- Hinged cover over the batteries and electronics of a small vehicle; it also carries the control panel.
- Datum: centre of the panel's seat, which slopes 45° toward the left; x rearward, y right, z up.
- Body shell: double-curved. The lid follows it outside a 3 mm gap. The shell is open behind the control panel, and hollowed to 15.7 mm below the lock's seat.
- Control panel: 345 x 245 x 2 mm, M4 screws at ±157 and ±95 mm; its electronics need a 292 x 212 mm opening, centred 7 mm up the slope from the datum.
- Hinges: two, on a flat of the body shell sloping 27° to the right, centred at (-28, 332, 66); the lid's outer face lies 6 mm above it. M6 screws at ±77 and ±123 mm along x, 21 mm to the lid's side. Swing 80°.
- Lock: a 19 mm cam lock at (-43, -109, -213), facing left and 15° upward, with room for fingers to pull.
- Loads: a slap on the stop button; lifting by one hand.
- Indoors, visible. 400 a year.

The lid is large, double-curved and seen by everyone. At 400 a year that points to vacuum-formed ABS: one form, a 3 mm wall, then routing and paint. Folded steel could not follow the shell, and press tools or an injection mould this size would not pay.

I form it square to the control panel. The panel's recess then opens straight along the pull, and its walls flare by 30° and 45°, so it releases easily and thins little. The recess floor leaves 4 mm round the panel. The routed opening keeps a ledge that holds the panel's screws and backs its edge when the stop button is hit.

Thin ABS is floppy at a free edge. A raised bead, 2.5 mm high and 10 mm in from the edge, stiffens it on both sides of the lock.

The lock sits in a second recess. Below it a notch, 148 mm wide at the lid's edge, narrows upward to a round top, and its edge is turned in by 7 mm. The turned-in face slopes 45° inward and down, almost along the pull, so fingers that lift the lid bear on the routed edge at its end. Left square, it would dig into them. I round its rear corner, which takes the pull, by 1 mm, and its front corner by 0.8 mm, as the flat beside that one is only 1 mm wide. The last 20 mm on each side, where the notch runs out to the lid's edge, stay square and step back by 0.9 mm, to clear the cutter of the front round; fingers don't pull there. The hinge area is formed flat, so the leaves seat fully.

CAD program (CadQuery, mm):

```python
"""Lid. The axes run as in the brief, whose datum lies at (-200, -202, 733) here."""

import math
import cadquery as cq


def cos(degrees):
    return math.cos(math.radians(degrees))


def sin(degrees):
    return math.sin(math.radians(degrees))


def tan(degrees):
    return math.tan(math.radians(degrees))


UP = (0, 0, 1)
SIDES = (-1, 1)  # left, right
CLEAR = {3: 3.4, 4: 4.5, 5: 5.5, 6: 6.6, 8: 9, 10: 11, 12: 13}  # ISO 273 clearance holes
DOME_X, DOME_BASE, DOME_TOP = -255, 100, 836  # middle, foot and crown of the dome that lid and body shell are cut from
DOME_FRONT, DOME_REAR, DOME_HALF = 519, 495, 344
FULL_FRONT, FULL_REAR, FULL_SIDE = 3.6, 8, 3.8  # how square each shoulder is: 2 would be an ellipse
DOME_DRAFT = 0.03
LID_WALL = 3
LID_GAP = 3
LID_LIFT = LID_GAP + LID_WALL
CONSOLE_SWELL, RIM_BLEND = 25, 8  # the dome bulges by so much round the keypad; radius at the rims of its recesses
PANEL = cq.Plane((-200, -202, 733), (1, 0, 0), (0, -1, 1))  # floor of the keypad's recess
PANEL_L = 345
PANEL_W = 245
PANEL_SCREWS = [(x, y) for x in (-157, 157) for y in (-95, 95)]
PANEL_WINDOW = (292, 212, 7)  # length, width, shift up the slope
LID_SIDE = [(-424, 330, 0), (-424, -30, 330), (-322, -303, 75), (208, -303, 80), (258, -40, 400), (258, 330, 0)]  # edge seen square to the keypad
LID_TOP = [(-700, -45, 0), (-626, -45, 0), (-620, 60, 50), (-470, 132, 250), (54, 132, 60), (62, -45, 0), (140, -45, 0)]  # edge seen from above
LOCK_SEAT = cq.Plane((-243, -311, 520), (1, 0, 0), (0, -cos(15), sin(15)))  # floor of the finger recess
FINGER_HALF, FINGER_TOP = 76, 100
NOTCH, NOTCH_LIP, NOTCH_LIP_END = [(76, -96), (46, -25, 64), (-46, -25, 64), (-76, -96)], 7, -81  # its edge is turned in for the fingers
NOTCH_ROUNDS, COLLAR_GAP = (1, 0.8), 0.05  # radii of that edge's rear and front corner, as the flat in front is 1 wide; the cutter's collars clear the lip by so much
BEAD_W, BEAD_H, BEAD_INSET, BEAD_END = 15, 2.5, 10, 100  # a bead stiffens the lid's edge, as far as the finger recess
HINGE_SEAT = cq.Plane((-228, 130, 799), (1, 0, 0), (0, sin(27), cos(27)))  # flat on the shell
HINGE_X, HINGE_HOLE_X, HINGE_HOLE_Y = (-100, 100), 23, 21
LOCK_HOLE = 19.5
DECK_Z = 267


def rounded_path(corners, closed=False):
    """Lines through corners (x, y) or (x, y, radius), with an arc in each corner that has a radius."""
    points, stops = [cq.Vector(c[0], c[1], 0) for c in corners], []
    for i, (corner, here) in enumerate(zip(corners, points)):
        if len(corner) < 3 or not corner[2]:
            stops.append((here, None, here))
            continue
        back, on = (points[i - 1] - here).normalized(), (points[(i + 1) % len(points)] - here).normalized()
        half = math.acos(back.dot(on)) / 2
        run = corner[2] / math.tan(half)
        middle = here + (back + on).normalized() * (corner[2] * (1 / math.sin(half) - 1))
        stops.append((here + back * run, middle, here + on * run))
    edges = []
    for i, (start, middle, end) in enumerate(stops):
        if middle is not None:
            edges.append(cq.Edge.makeThreePointArc(start, middle, end))
        after = stops[(i + 1) % len(stops)][0]
        if (closed or i < len(stops) - 1) and (after - end).Length > 1e-6:
            edges.append(cq.Edge.makeLine(end, after))
    return cq.Wire.assembleEdges(edges)


def outline(*corners):
    """The closed wire round such corners."""
    turn = sum(a[0] * b[1] - a[1] * b[0] for a, b in zip(corners, corners[1:] + corners[:1]))
    return rounded_path(corners if turn > 0 else corners[::-1], closed=True)


def oblong(x0, y0, x1, y1, radius=0):
    return outline((x0, y0, radius), (x1, y0, radius), (x1, y1, radius), (x0, y1, radius))


def prism(wire, plane, start, end):
    """A wire on a plane, extruded between two distances along the plane's normal."""
    base = cq.Workplane(plane).workplane(offset=start)
    return base.newObject([wire.moved(cq.Location(base.plane))]).toPending().extrude(end - start)


def rod(diameter, plane, start, end, centres=((0, 0),)):
    return cq.Workplane(plane).workplane(offset=start).pushPoints(centres).circle(diameter / 2).extrude(end - start)


def in_dome(x, y, z):
    """The dome has straight flanks and full corners low down, and grows rounder toward its crown."""
    rise = max((z - DOME_BASE) / (DOME_TOP - DOME_BASE), 0)
    if rise >= 1:
        return False
    length, full = (DOME_FRONT, FULL_FRONT) if x < DOME_X else (DOME_REAR, FULL_REAR)
    draft, straight = 1 - DOME_DRAFT * rise, 0.53 - 0.38 * rise ** 2
    along = abs(x - DOME_X) / (length * draft * math.sqrt(1 - rise ** full))
    across = abs(y) / (DOME_HALF * draft * math.sqrt(1 - rise ** FULL_SIDE))
    return max(0, (along - straight) / (1 - straight)) ** 3.1 + across ** (2.8 - 0.4 * rise ** 2) < 1


def dome_point(lengthwise, crosswise):
    """The point of the dome at two angles: from the tail to the nose, and from the left flank over the crown."""
    way, near, far = (cos(lengthwise), -0.55 * sin(lengthwise) * cos(crosswise), 1.1 * sin(lengthwise) * sin(crosswise)), 0, 1200
    for _ in range(36):
        reach = (near + far) / 2
        near, far = (reach, far) if in_dome(DOME_X + reach * way[0], reach * way[1], DOME_BASE + reach * way[2]) else (near, reach)
    return cq.Vector(DOME_X + near * way[0], near * way[1], DOME_BASE + near * way[2])


def dome_arches():
    """Arches across the dome from tail to nose, as points with their outward normals."""
    def spot(a, b):
        return dome_point(a, b), (dome_point(a, b + 1) - dome_point(a, b - 1)).cross(dome_point(a + 1, b) - dome_point(a - 1, b)).normalized()
    return [[spot(3 + 174 * i / 36, 5 * k) for k in range(37)] for i in range(37)]


DOME_ARCHES = dome_arches()


def ease(value, start, end):
    t = min(max((value - start) / (end - start), 0), 1)
    return t * t * (3 - 2 * t)


def dome(lift):
    """The dome lofted through its arches, so far outside the shell's face; it bulges round the keypad."""
    sections = []
    for arch in DOME_ARCHES:
        points = [p + n * (lift + CONSOLE_SWELL * ease(p.x, -520, -400) * ease(p.x, 190, 60) * ease(p.z, 460, 720) * ease(p.y, 10, -170)) for p, n in arch]
        for i in (0, -1):
            points[i] = cq.Vector(points[i].x, points[i].y, DOME_BASE)
        if len(sections) in (0, len(DOME_ARCHES) - 1):
            points = [cq.Vector(points[len(points) // 2].x, p.y, p.z) for p in points]
        sections.append(cq.Wire.assembleEdges([
            cq.Edge.makeSpline(points, parameters=[float(k) for k in range(len(points))]),
            cq.Edge.makeLine(points[-1], points[0]),
        ]))
    return cq.Solid.makeLoft(sections)


def hollow(plane, section, depth, sunk):
    """A drafted recess: section(height) lofted from its floor, which lies sunk under the plane, out through the skin."""
    place = cq.Location(plane)
    wires = [section(h).moved(place * cq.Location(cq.Vector(0, 0, h))) for h in (-sunk, depth)]
    return cq.Workplane(obj=cq.Solid.makeLoft(wires, True))


def keypad_recess(wall):
    def section(height):
        x, y = [size / 2 + 4 + height * tan(flare) + wall / cos(flare) for size, flare in ((PANEL_L, 45), (PANEL_W, 30))]
        return oblong(-x, -y, x, y, 10 + wall / cos(38) + 0.75 * height)
    return hollow(PANEL, section, 70, wall)


def finger_recess(wall):
    def section(height):
        grow = height * tan(35) * 0.45 + wall / cos(18)
        top = FINGER_TOP + height * tan(35) + wall / cos(35) - 14
        return outline((-FINGER_HALF - 14 - grow, -170), (FINGER_HALF + 14 + grow, -170), (FINGER_HALF - 8 + grow, top, 66 + grow), (8 - FINGER_HALF - grow, top, 66 + grow))
    return hollow(LOCK_SEAT, section, 45, wall)


def notch_lip(wall):
    """It runs out in a ramp toward the lid's edge, clear of the shell."""
    def section(height):
        grow = 1 + (height + NOTCH_LIP) * tan(45) + wall / cos(45)
        (x0, y0), (x1, y1, radius) = NOTCH[:2]
        y = NOTCH_LIP_END - height * tan(60) - wall / cos(60) + grow
        x = x0 + (x1 - x0) * (y - y0) / (y1 - y0)
        return outline((x, y), (x1, y1, radius), (-x1, y1, radius), (-x, y)).offset2D(grow, "intersection")[0]
    return hollow(LOCK_SEAT, section, 1, wall + NOTCH_LIP)


def bead_runs():
    """Planes across the bead, with y out of the lid's skin, before and behind the finger recess."""
    body, edge, runs = dome(LID_LIFT), rounded_path(LID_SIDE), ([], [])
    skin = max(body.Faces(), key=lambda face: face.Area())
    for t in (k / 80 for k in range(7, 77)):
        inward = cq.Vector(UP).cross(edge.tangentAt(t))
        start = PANEL.toWorldCoords(edge.positionAt(t) + inward * BEAD_INSET) + PANEL.zDir * 300
        ray = cq.Edge.makeLine(start, start - PANEL.zDir * 1000)
        here = min((v.Center() for v in ray.intersect(body).Vertices()), key=lambda p: (p - start).Length)
        normal = skin.normalAt(here)
        along = (PANEL.xDir * inward.x + PANEL.yDir * inward.y).cross(normal)
        if abs(here.x - LOCK_SEAT.origin.x) > BEAD_END:
            runs[here.x > LOCK_SEAT.origin.x].append(cq.Plane(here, normal.cross(along), along))
    return runs


BEAD_RUNS = bead_runs()


def lid_beads(wall):
    """Each run sinks into the skin at its ends."""
    def section(crown):
        left, right = (cq.Vector(side * BEAD_W, crown - 4 * BEAD_H, 0) for side in SIDES)
        top = cq.Vector(0, crown, 0)
        return cq.Wire.assembleEdges([
            cq.Edge.makeBezier([left, cq.Vector(-BEAD_W / 2, crown, 0), top]),
            cq.Edge.makeBezier([top, cq.Vector(BEAD_W / 2, crown, 0), right]),
            cq.Edge.makeLine(right, left),
        ])
    return [
        cq.Solid.makeLoft([
            section((BEAD_H if 0 < k < len(run) - 1 else -BEAD_H) - wall / cos(15)).moved(cq.Location(plane))
            for k, plane in enumerate(run)
        ])
        for run in BEAD_RUNS
    ]


def hinge_flat(lift):
    return prism(oblong(-500, -250, 500, 250), HINGE_SEAT, lift, 80)


def recess_rims(body):
    skin = body.faces("%BSPLINE").sort(lambda face: face.Area())[-1]
    return skin.edges().filter(lambda edge: edge.positionAt(0.5).y < 0 and edge.positionAt(0.5).z > DECK_Z)


def notch_cutter():
    """Its two collars round the corners of the turned-in edge. They run just clear of the lip, so that the rounds meet its faces at an angle and cut cleanly."""
    notch, rear, front = outline(*NOTCH), -NOTCH_LIP - LID_WALL - COLLAR_GAP, COLLAR_GAP - NOTCH_LIP
    collars = list(zip(NOTCH_ROUNDS, (rear, front), (-20, 20)))
    cutter = prism(notch, LOCK_SEAT, rear - 1, front + 1)
    for radius, inner, outer in collars:
        cutter = cutter.union(prism(notch.offset2D(radius + 0.1, "intersection")[0], LOCK_SEAT, *sorted((inner, outer))))
    cutter = cutter.intersect(prism(oblong(-90, -95, 90, 0), LOCK_SEAT, -30, 30))  # one flat end for both rounds, outside the lid
    for radius, inner, _ in collars:
        top = LOCK_SEAT.toWorldCoords((0, NOTCH[1][1], inner))
        cutter = cutter.edges(cq.selectors.NearestToPointSelector(top.toTuple())).fillet(radius)
    return cutter


def lid_body(wall=0):
    body = (
        cq.Workplane(obj=dome(LID_LIFT - wall))
        .cut(keypad_recess(wall))
        .cut(finger_recess(wall))
        .cut(hinge_flat(LID_LIFT - wall))
    )
    body = recess_rims(body).fillet(RIM_BLEND - wall).cut(notch_lip(wall))
    for bead in lid_beads(wall):
        body = body.union(cq.Workplane(obj=bead))
    return body


def patch(side, top):
    """What lies inside an edge drawn square to the keypad, and left of one drawn from above."""
    return prism(outline(*side), PANEL, -250, 90).cut(
        prism(outline(*top, (top[-1][0], 400), (top[0][0], 400)), cq.Plane.XY(), 300, 1100)
    )


def hinge_holes(side):
    return [(x + dx, side * HINGE_HOLE_Y) for x in HINGE_X for dx in (-HINGE_HOLE_X, HINGE_HOLE_X)]


length, width, shift = PANEL_WINDOW
result = (
    lid_body()
    .intersect(patch(LID_SIDE, LID_TOP))
    .cut(lid_body(LID_WALL))
    .cut(prism(oblong(-length / 2, shift - width / 2, length / 2, shift + width / 2, 6), PANEL, -10, 10))
    .cut(notch_cutter())
    .cut(rod(CLEAR[4], PANEL, -10, 10, PANEL_SCREWS))
    .cut(rod(LOCK_HOLE, LOCK_SEAT, -10, 10))  # for a 19 mm cam lock
    .cut(rod(CLEAR[6], HINGE_SEAT, -10, 20, hinge_holes(-1)))
)
```
